- Keeps dust from a servo's motor, gears and wiring; flame-retardant to V-0.
- Datum: the middle of the base plate's rear face; distances run to the rear.
- It passes a 95 mm round opening in the airframe bracket and rests on the plate.
- Rear frame: 87.6 mm disc, from 28 to 31.2 mm.
- Wiring and solenoid reach 62 mm, all but the motor's two wires: these run along its +y side to its far end and stand 1.8 mm proud of it.
- Motor: 32 mm across, axis at (−17.6, −12.8), ending at 129.8 mm; it swings out by 1.6 mm.
- Two pillars with M4 threads end at 61.2 mm, at (34.5, 13) and (2.2, −36.8).
- Lead: grommet for a 10 mm hole in a 2 mm panel, at (24, −20).
- Load: handling and vibration; about 12 W of heat inside.
- 800 a year; the budget allows one dedicated tool and little handwork.

Only the motor is long, so the shell has two steps. A round body, 93.4 mm across at the plate, covers the works to 65.2 mm. A 44 mm step carries on over the motor to 136.4 mm. The body passes the opening with 0.8 mm all round, and the rear frame centres it to within 0.6 mm.

Machining or gluing such a deep shell 800 times a year would cost much labour. V-0 ABS in a two-plate mould makes it in one shot, with an even 2 mm wall. Everything draws one way, and the gate is on the rim, hidden against the plate.

Draft is 0.6°. With 2° the swung-out motor would have only 0.2 mm left at its far end, less than the cover's play on the rear frame.

Two short bosses rest on the pillars, so the screws do not bend the end wall. There are no vents, to keep dust out.

The model, in build123d:

```python
"""Cover. Heights run from the base plate's front face, so they are 3.2 mm more than the brief's, which start at its rear face."""

import math
from build123d import *

PLATE_T = 3.2
AXIS = (0, 14.8)  # the output axis stands above the middle of the plate
M4_CLEAR = 4.5
MODULE = 0.5
GEAR_TEETH = 106
PINION_TEETH = 25
CENTRES = MODULE * (GEAR_TEETH + PINION_TEETH) / 2
MOTOR_ANGLE = 237.5  # direction from the output axis to the motor


def polar(centre, radius, angle):
    return (centre[0] + radius * math.cos(math.radians(angle)), centre[1] + radius * math.sin(math.radians(angle)))


MOTOR = polar(AXIS, CENTRES, MOTOR_ANGLE)
CARRIER_Z = 23
CARRIER_T = 6
MOTOR_FACE = CARRIER_Z + CARRIER_T
PIVOT_PLAY = 0.1
PIVOT_FLANGE_T = 2
FRAME_T = 3.2
FRAME_Z = MOTOR_FACE + 2 * PIVOT_PLAY + PIVOT_FLANGE_T
FRAME_REAR = FRAME_Z + FRAME_T
COVER_D, COVER_END, COVER_EDGE, COVER_WALL, DRAFT = 93.4, 68.4, 5, 2, 0.6
STEP_D, STEP_END, STEP_BLEND = 44, 139.6, 2.5
COVER_SCREWS = [(34.5, 13), (2.2, -36.8)]
COVER_PILLAR = 30
COVER_BOSS_D = 7.5
LEAD_EXIT = (24, -20)
LEAD_HOLE = 10
TAPER = math.tan(math.radians(DRAFT))
UP = (Align.CENTER, Align.CENTER, Align.MIN)


def disc(d, start, end, centre=(0, 0), mode=Mode.ADD):
    """A round step of the piece in hand, between two heights."""
    with Locations((*centre, (start + end) / 2)):
        Cylinder(d / 2, abs(end - start), mode=mode)


def cover_body(inset):
    """The cover's outer shape, or with the wall as inset, the room inside it."""
    shoulder, end, root = COVER_END - inset, STEP_END - inset, COVER_END - 2 * COVER_EDGE
    with BuildPart() as body:
        with Locations((0, 0, PLATE_T)):
            Cone(COVER_D / 2 - inset, COVER_D / 2 - inset - TAPER * (shoulder - PLATE_T), shoulder - PLATE_T, align=UP, rotation=(0, 0, 45))
        fillet(body.edges().group_by(Axis.Z)[-1], COVER_EDGE - inset)
        with Locations((*MOTOR, root)):
            Cone(STEP_D / 2 - inset + TAPER * (COVER_END - root), STEP_D / 2 - inset - TAPER * (end - COVER_END), end - root, align=UP, rotation=(0, 0, 45))
        fillet(body.edges().group_by(Axis.Z)[-1], COVER_EDGE - inset)
        foot = body.edges().filter_by(lambda e: all(abs(math.dist(tuple(e @ t)[:2], MOTOR) - STEP_D / 2 + inset) < 0.1 and (e @ t).Z < shoulder + 1 for t in (0, 0.3, 0.7, 1)))
        fillet(foot, STEP_BLEND + inset)
    return body.part


COVER_HOLES = [(LEAD_HOLE, LEAD_EXIT), *[(M4_CLEAR, p) for p in COVER_SCREWS]]


def cover_room():
    """The room in the cover, less the two bosses that rest on the pillars."""
    inside = cover_body(COVER_WALL)
    with BuildPart() as room:
        add(inside)
        for place in COVER_SCREWS:
            disc(COVER_BOSS_D, FRAME_REAR + COVER_PILLAR, COVER_END, place, Mode.SUBTRACT)
    return room.part


outside, room = cover_body(0), cover_room()
with BuildPart() as cover:
    add(outside)
    add(room, mode=Mode.SUBTRACT)
    for d, place in COVER_HOLES:
        disc(d, COVER_END - COVER_EDGE, COVER_END + 1, place, Mode.SUBTRACT)

result = cover.part
```
